Under the deck of a two-toe prosthetic foot, one central piece has to hold the inner bearing of each toe lever and the root of the heel's glass-fibre leaf spring. With the ankle axis at the foot's middle as origin (x rearward, z up), the deck's underside is at z = 16, with M4 screws at (-20.5, ±5.5) and (9, ±16.75) and 4 mm dowels at (-6, ±16.75); two 16 × 10 mm drawn cups lie on the axis, the levers' washers rub at y = ±22, and a sensor carrier 22.5 mm wide slides in between them from behind up to x = -10, held by an M3 screw on the axis. The leaf, 27 mm wide, has its top face through (3.6, -18.0), falling 15° rearward, with M5 screws at x = -42.7, y = ±6 and 4 mm dowels at x = -35.0, y = ±7; it brings 1,200 N from as far back as x = 78, each bearing adds up to 1.4 kN upward, and 30 are needed a year.

Both bearings must share one line and the leaf must point straight back, so a single milled block of 7075-T6 does both jobs.

Behind x = -10 it is a fork. Each arm is 10.5 mm wide, to take a 10 mm cup, and the 23 mm gap admits the sensor carrier. In front the block narrows to a 22 mm nose, 8.5 mm thick over the leaf and tapped right through for the M5 screws.

The heel's load pries the leaf about the nose's rear end. With 90 mm behind the fulcrum and 32 mm ahead to the screws, they are pulled with 1,200 × 90 / 32 = 3.4 kN together. The underside there is rounded to R20, so that the leaf rolls onto a curve and no edge cuts into its fibres.

Dowels locate both joints, and the screws only clamp. A 9 mm cross hole saves a little mass.

CAD program (build123d, mm):

```python
"""Keel. Under the deck, between the levers: its fork holds their inner bearings, and its nose the heel spring's root."""

import math
from build123d import *

ANKLE_Z = 60
EDGE_BREAK = 0.4
CHEEK_T = 10.5
DOWEL_TIGHT = 3.98
ANKLE_SEAT, ANKLE_LEAD = 15.98, 0.3  # HN1210 drawn cup, pressed in, one on each side of each lever: 1.4 kN at full torque, static safety over 8
DECK_END = 40
DECK_UNDER = 20
DECK_PAD_Z = 16
KEEL_FRONT, KEEL_BACK, KEEL_W, KEEL_NOSE, KEEL_WAIST = -25.5, 13.5, 22, 8.5, -41
KEEL_OUT, KEEL_GAP, KEEL_SHOULDER, KEEL_R = 22, -10, (-11, -15.5), 5.5  # its fork holds the inner bearings
KEEL_IN = KEEL_OUT - CHEEK_T
KEEL_SCREW, LUG_SCREW_X, KEEL_THREAD, KEEL_DOWEL_X, DOWEL_IN = (-20.5, 5.5), 9, 7, -6, 4
KEEL_HOLE, KEEL_HOLE_D = (-24, -2), 9  # lightens it
LEAF_Z = 28.5
LEAF_SLOPE = 15
LEAF_T = 14
LEAF_ROOT = -56
LEAF_FULCRUM = -10
FULCRUM_R = 20  # the keel curves away from the leaf ahead of its fork, so that no edge bears on the fibres
ROOT_SCREW, ROOT_DOWEL, ROOT_DOWEL_DEEP = (-48, 6), (-40, 7), 5  # two dowels keep it in line to 0.1 degree
CARRIER_THREAD = 6
THREADS = {2: (0.4, 1.6, 2.4), 2.5: (0.45, 2.05, 2.7), 3: (0.5, 2.5, 3.4), 4: (0.7, 3.3, 4.5), 5: (0.8, 4.2, 5.5), 6: (1, 5, 6.6), 8: (1.25, 6.8, 9)}
UP = (Align.CENTER, Align.CENTER, Align.MIN)
SIDES = (-1, 1)


def turned(point, angle):
    """A point of a side view, turned about the origin with its rear going down."""
    c, s = math.cos(math.radians(angle)), math.sin(math.radians(angle))
    return (point[0] * c + point[1] * s, point[1] * c - point[0] * s, *point[2:])


def on_leaf(*point):
    """A point of the leaf's side view, from the ankle."""
    x, z, *radius = turned(point, LEAF_SLOPE)
    return (x, z + LEAF_Z - ANKLE_Z, *radius)


def facing(at, way):
    """A place whose z axis points that way."""
    return Plane(at, z_dir=way).location


def profile(*corners):
    """A closed outline through (x, y) or (x, y, radius) corners."""
    with BuildSketch() as sketch:
        Polygon(*[c[:2] for c in corners], align=None)
        for x, y, *radius in corners:
            if radius:
                fillet(sketch.vertices().sort_by_distance((x, y, 0))[0], radius[0])
    return sketch.sketch


def both_sides(*corners):
    """The corners of one half and their mirror images across the x axis."""
    return [*corners, *[(c[0], -c[1], *c[2:]) for c in reversed(corners)]]


def lathe_shape(*corners):
    """A solid of revolution about z from (radius, z) corners."""
    with BuildPart() as solid:
        with BuildSketch(Plane.XZ):
            add(profile(*corners))
        revolve(axis=Axis.Z)
    return solid.part


def tap_depths(d, engaged):
    """How deep a blind hole is tapped and drilled for a screw that goes in so far."""
    thread = round(engaged + 1.6 * THREADS[d][0], 1)
    return thread, round(thread + 1.7 * THREADS[d][0], 1)


def tapped(d, engaged):
    """A blind tapped hole, down from z = 0."""
    core, (thread, drilled) = THREADS[d][1], tap_depths(d, engaged)
    return lathe_shape((0, 0), (d / 2, 0), (d / 2, -thread), (core / 2, -thread), (core / 2, -drilled), (0, -drilled - core / 2 * math.tan(math.radians(20))))


def seat(d, depth, lead=EDGE_BREAK):
    """A bore with a lead-in, down from z = 0."""
    return lathe_shape((0, 0), (d / 2 + lead, 0), (d / 2, -lead), (d / 2, -depth), (0, -depth))


def reamed(d, depth):
    """A blind reamed hole, down from z = 0, with the drilled end below it."""
    under = math.floor((d - 0.2) * 10) / 20
    return lathe_shape((0, 0), (d / 2, 0), (d / 2, -depth), (under, -depth), (under, -depth - 0.6), (0, -depth - 0.6 - under * math.tan(math.radians(20))))


LUG_Y = (KEEL_IN + KEEL_OUT) / 2
KEEL_SCREWS = [(x, s * y) for x, y in (KEEL_SCREW, (LUG_SCREW_X, LUG_Y)) for s in SIDES]
KEEL_DOWELS = [(KEEL_DOWEL_X, s * LUG_Y) for s in SIDES]


def root_dowel_hole(d):
    return lathe_shape((0, 0), (d / 2, 0), (d / 2, -ROOT_DOWEL_DEEP), (0, -ROOT_DOWEL_DEEP - d / 2 * math.tan(math.radians(31))))


ANKLE = Pos(0, 0, ANKLE_Z)
LEAF = Pos(0, 0, LEAF_Z) * Rot(0, LEAF_SLOPE, 0)
ROOT_HOLES, DOWEL_HOLES = [[LEAF * Pos(x, s * y, LEAF_T) for s in SIDES] for x, y in (ROOT_SCREW, ROOT_DOWEL)]  # where leaf and keel meet

nose = LEAF_T + KEEL_NOSE
with BuildPart() as keel:
    with BuildSketch(Plane.XZ):
        add(profile((KEEL_FRONT, DECK_PAD_Z), on_leaf(KEEL_WAIST, nose, 6.5), on_leaf(LEAF_ROOT, nose, 2), on_leaf(LEAF_ROOT, LEAF_T), on_leaf(LEAF_FULCRUM, LEAF_T, FULCRUM_R), (KEEL_BACK, -8.5, 10), (KEEL_BACK, DECK_PAD_Z)))
        with Locations(KEEL_HOLE):
            Circle(KEEL_HOLE_D / 2, mode=Mode.SUBTRACT)
    extrude(amount=KEEL_OUT, both=True)
    with BuildSketch():
        add(profile(*both_sides((LEAF_ROOT, KEEL_W / 2), (KEEL_SHOULDER[1], KEEL_W / 2, KEEL_R), (KEEL_SHOULDER[0], KEEL_OUT, 1), (DECK_END, KEEL_OUT), (DECK_END, KEEL_IN), (KEEL_GAP, KEEL_IN, KEEL_R))))
    extrude(amount=DECK_UNDER, both=True, mode=Mode.INTERSECT)
    with Locations(*[facing((0, s * KEEL_OUT, 0), (0, s, 0)) for s in SIDES]):
        add(seat(ANKLE_SEAT, KEEL_OUT, ANKLE_LEAD), mode=Mode.SUBTRACT)
    with Locations(*[(x, y, DECK_PAD_Z) for x, y in KEEL_SCREWS]):
        add(tapped(4, KEEL_THREAD), mode=Mode.SUBTRACT)
    with Locations(*[(x, y, DECK_PAD_Z) for x, y in KEEL_DOWELS]):
        add(reamed(DOWEL_TIGHT, DOWEL_IN), mode=Mode.SUBTRACT)
    with Locations(facing((KEEL_GAP, 0, 0), (1, 0, 0))):
        add(tapped(3, CARRIER_THREAD), mode=Mode.SUBTRACT)
    with Locations(*[ANKLE.inverse() * hole for hole in ROOT_HOLES]):
        Cylinder(5 / 2, KEEL_NOSE + 2, align=UP, mode=Mode.SUBTRACT)
    with Locations(*[ANKLE.inverse() * hole * Rot(180, 0, 0) for hole in DOWEL_HOLES]):
        add(root_dowel_hole(DOWEL_TIGHT), mode=Mode.SUBTRACT)

result = keel.part
```
